A reception robot carries ten small ultrasonic sensors behind its skin, and each needs a part that holds its circuit board in a pocket; that makes 30 a year. The datum is the centre of the board's back. The board measures 45 × 20 mm, and the seat round it lies level with its back, with pilot holes for 2.9 mm tapping screws at x ±28. Soldered parts cover x ±17, y ±3.5 to a height of 1.7 mm, and a plug stands 7 mm high over x ±6 from y 5 to 10. The seat is 66 × 24 mm. The 9 g sensor mustn't rattle as the robot drives, though printed seats vary by a tenth or two, and the plug must stay free.

The board can be touched only at its ends, so this is a bridge: 64 mm long, 8 mm wide and 6 mm high. Its feet press on the last 2.5 mm of the board at each end. Between them a 40 mm long, 3 mm high gap clears the soldered parts by 1.3 mm, and the narrow body passes the plug with 1 mm to spare.

To hold without rattle, the screw ears stand 0.3 mm above the seat. Tightening the screws draws them down and bows the 3 mm thick bridge between the feet, and that spring keeps the board pressed when pocket or board varies a little. The ears are 2.7 mm thick, with 3.4 mm holes.

PETG bends without cracking, and filament printing needs no tool for 30 a year. The clamp is printed lying on its side, so that the layers run along the bridge and the bending doesn't pull them apart.

CAD program (CadQuery, mm):

```python
"""Sonar clamp. A bridge that stands on the ends of a sonar's board; its ears stand clear of the seat, so that the screws bow the bridge a little"""

import cadquery as cq

SONAR_BOARD = (45, 20, 1.6)
CLAMP_PITCH = 56
CLAMP_T = 3
CLAMP_GAP = 0.3
SIDES = (1, -1)
ON_BASE = (True, True, False)

CLEAR = {3: 3.4, 4: 4.5, 5: 5.5, 6: 6.6}

ears = [(a * (CLAMP_PITCH + 2) / 2, 0) for a in SIDES]
screws = [(a * CLAMP_PITCH / 2, 0) for a in SIDES]

clamp = (
    cq.Workplane("XY")
    .slot2D(CLAMP_PITCH + 8, 8)
    .extrude(2 * CLAMP_T)
    .cut(cq.Workplane("XY").box(SONAR_BOARD[0] - 5, 10, CLAMP_T, centered=ON_BASE))
    .cut(
        cq.Workplane("XY", origin=(0, 0, CLAMP_T))
        .pushPoints(ears)
        .box(9, 10, CLAMP_T, centered=ON_BASE)
    )
    .cut(
        cq.Workplane("XY")
        .pushPoints(ears)
        .box(CLAMP_PITCH + 2 - SONAR_BOARD[0], 10, CLAMP_GAP, centered=ON_BASE)
    )
    .cut(cq.Workplane("XY").pushPoints(screws).circle(CLEAR[3] / 2).extrude(CLAMP_T))
)

result = clamp
```
